Under each side cover of the crawler a train of spur gears drives the wheels. This pin carries one idler gear and also locates the cover. There are four in a crawler, so 600 a year.

Measure outward from the hull's side face. The brass hull has a 13 H7 blind seat, 8 deep. The idler's bearing is 10 x 22 x 6, and its inner ring must sit from 0.5 to 6.5 mm. The cover has a 10 mm hole on the same axis, from 6.6 to 13.0 mm, and its boss holds the ring from outside. The cover has to slide on and off for service.

At the drive's peak the two gear meshes together push the idler sideways with 1020 N, 4.5 mm out from the hull's face. It turns at 24 rpm at most, in grease.

The pin must stay in the hull when the cover comes off, so one end grips and the other slides. I turn it from 303 stainless, 20.5 mm long.

The root is 13.03 mm, a press of 0.012 to 0.03 in the 13 H7 seat. It stands 0.5 mm proud of the hull, and that step is the bearing's shoulder. The next 6 mm are 10.00 for the inner ring. Beyond it the pin drops to 9.96, so the cover slides on easily and is still located within a few hundredths. It stops 0.5 mm short of the hole's bottom.

Even if the cover gave no support, 1020 N at 4 mm from the step bends the 10 mm section to only 42 MPa, so plain unhardened bar will do. Both ends have 0.5 mm chamfers to lead them in.

The root fills a blind seat, so a flat 0.2 mm deep runs along it, from the end's chamfer to the step, to let the air out. A plain round root would squeeze over 900 mm3 of air into the 5 mm3 around that chamfer, and the air could push the pin back out of place. The flat is 3.2 mm wide and costs 8% of the root's grip.

CAD program (FreeCAD, mm):

```python
"""Idler pin. It lies along Z, measured outward from the crawler's centre plane; the hull's side face is at SIDE, 50 mm."""

import FreeCAD as App
import Part
from FreeCAD import Vector

GEAR_IN = 50.5
BODY_W = 100
SIDE = BODY_W / 2

profile = Part.makePolygon([
    Vector(0, 0, SIDE - 8),
    Vector(6.515 - 0.5, 0, SIDE - 8),
    Vector(6.515, 0, SIDE - 8 + 0.5),
    Vector(6.515, 0, GEAR_IN),
    Vector(5, 0, GEAR_IN),
    Vector(5, 0, GEAR_IN + 6),
    Vector(4.98, 0, GEAR_IN + 6.3),
    Vector(4.98, 0, 62.5 - 0.5),
    Vector(4.98 - 0.5, 0, 62.5),
    Vector(0, 0, 62.5),
    Vector(0, 0, SIDE - 8),
])
pin = Part.Face(profile).revolve(Vector(0, 0, 0), Vector(0, 0, 1), 360)

# a flat on the root lets the air out of the blind seat
flat = Part.makeBox(1, 5, 20, Vector(6.515 - 0.2, -2.5, SIDE - 10))
pin = pin.cut(flat)

result = pin
Part.show(result)
```
